All neutral current of a 225 A panelboard passes through this part, from two feeder lugs to the branch terminal bars. It sits on a moulded base, whose centre is the datum; x is to the right, y up.

- Two M8 screws come from behind at x ±18, y 38.
- The lugs are held by M6 screws at (−18.1, −28), (−7.1, −18), (9.1, −28) and (20.1, −18). Ribs under them need an edge to bear on at y −50.
- The terminal bars' copper foot lies on it from x −64 to −34.5 and y −50 to 50, with M6 screws at x −56.5, y ±32.6.
- A bonding strap needs M5 threads at (4.5, 38) and (18, 54).
- An insulating wall stands at x 32.

Screws must hold without nuts, as the back can't be reached. Indoor; 2,000 a year.

A plain rectangular plate joins everything, and every screw can thread straight into it. I saw it from round-edged 6101-T6 bar, 110 × 6 mm, in lengths of 95, then drill and tap it in one set-up and tin plate it.

The thickness comes from the threads: 6 mm gives the M6 screws one diameter and the M8 screws three quarters. Current then needs no more. Near x 19, where three holes share a section, about 550 mm² remain, or 0.41 A/mm² at 225 A.

The plate spans x −64 to 31, flush with the copper foot on the left and 1 mm from the wall on the right. Its lower edge at y −50 is the one the lug ribs bear on. Its upper edge at y 60 leaves 3.5 mm beyond the top bonding thread. The bar's 2 mm rounded edges stay on the lower and upper sides.

The part in CadQuery (millimetres):

```python
"""Neutral plate."""

import cadquery as cq

SIDES = (-1, 1)
BAR_EDGE = 2
LUG_W = 27
TANG_Y = 42
TANG_HOLES = [(s * 5.5, TANG_Y + s * 5) for s in SIDES]
NEUTRAL_PLATE_T = 6
NEUTRAL_LEFT, NEUTRAL_RIGHT, NEUTRAL_FROM, NEUTRAL_TO = -64, 31, -50, 60
NEUTRAL_BOLTS = [(s * 18, 38) for s in SIDES]
BOND_TAP, BOND_TAPS = 5, [(4.5, 38), (18, 54)]
NEUTRAL_LUG_Y, NEUTRAL_LUGS_X = -65, [1 + s * (LUG_W / 2 + 0.1) for s in SIDES]
NEUTRAL_TANG_SCREWS = [(lug + x, NEUTRAL_LUG_Y + y) for lug in NEUTRAL_LUGS_X for x, y in TANG_HOLES]
RAIL_BAR_X = -56.5
RAIL_BAR_PITCH = 16.3
RAIL_BAR_FIXED = 2
RAIL_FIXINGS = [s * RAIL_BAR_FIXED * RAIL_BAR_PITCH for s in SIDES]

plate = (
    cq.Workplane("XY", origin=(NEUTRAL_LEFT, NEUTRAL_FROM, 0))
    .box(NEUTRAL_RIGHT - NEUTRAL_LEFT, NEUTRAL_TO - NEUTRAL_FROM, NEUTRAL_PLATE_T, centered=False)
    .edges("|X")
    .fillet(BAR_EDGE)
    .faces(">Z")
    .workplane(origin=(0, 0, 0))
    .pushPoints(NEUTRAL_BOLTS)
    .hole(8)
    .pushPoints(NEUTRAL_TANG_SCREWS)
    .hole(6)
    .pushPoints([(RAIL_BAR_X, y) for y in RAIL_FIXINGS])
    .hole(6)
    .pushPoints(BOND_TAPS)
    .hole(BOND_TAP)  # for a bonding strap, fitted only at a service entrance
)

result = plate
```
